Under the front of a crate feeding machine, a guided air cylinder raises a small table. Its body is bolted against the front of a 60 mm square cross tube with a 3 mm wall and 4 mm rounded corners, and this part gives the bolts their hold. The four M6 screws sit 40 mm apart across and 30 mm apart in height, centred on the tube's axis, and reach 7 mm past the back of the cylinder. At worst the cylinder pushes up with 483 N against something at the table's front edge, 217 mm ahead of its mounting face. Greenhouse air is damp. Build 36 a year.

A 3 mm tube wall holds only three turns of an M6 thread, so the threads need their own steel.

The push tries to tip the cylinder off its seat: 483 × 0.217 = 105 N m. The upper screws sit 40 mm above the pad's lower edge, so each takes about 105 / 0.040 / 2 = 1.3 kN. An 8 mm S235 plate gives the screws' 7 mm full thread and stops them short of the tube.

The plate is 70 mm wide, with 12 mm of steel outside the holes. At 50 mm high it leaves 5 mm of tube above and below for the weld: 1 mm flat, then the rounded corner. A 3 mm fillet reaches 2 mm onto the rounding, which has fallen away only 0.5 mm there, so it still takes. It is laser cut with 5 mm corners and tapped. Against the damp it is welded all round and painted with the frame, with its threads plugged.

The part in CadQuery (millimetres):

```python
"""Table pad."""

import cadquery as cq

TAPPED = 8
GUIDED_HOLES = (40, 30)
TABLE_PAD = (70, 50)

size = TABLE_PAD
d = 6
pattern = GUIDED_HOLES

plate = (
    cq.Workplane("XY")
    .box(*size, TAPPED)
    .edges("|Z")
    .fillet(5)
    .faces(">Z")
    .workplane(origin=(0, 0, 0))
    .rarray(*pattern, 2, 2)
    .hole(d)
)

result = plate
```
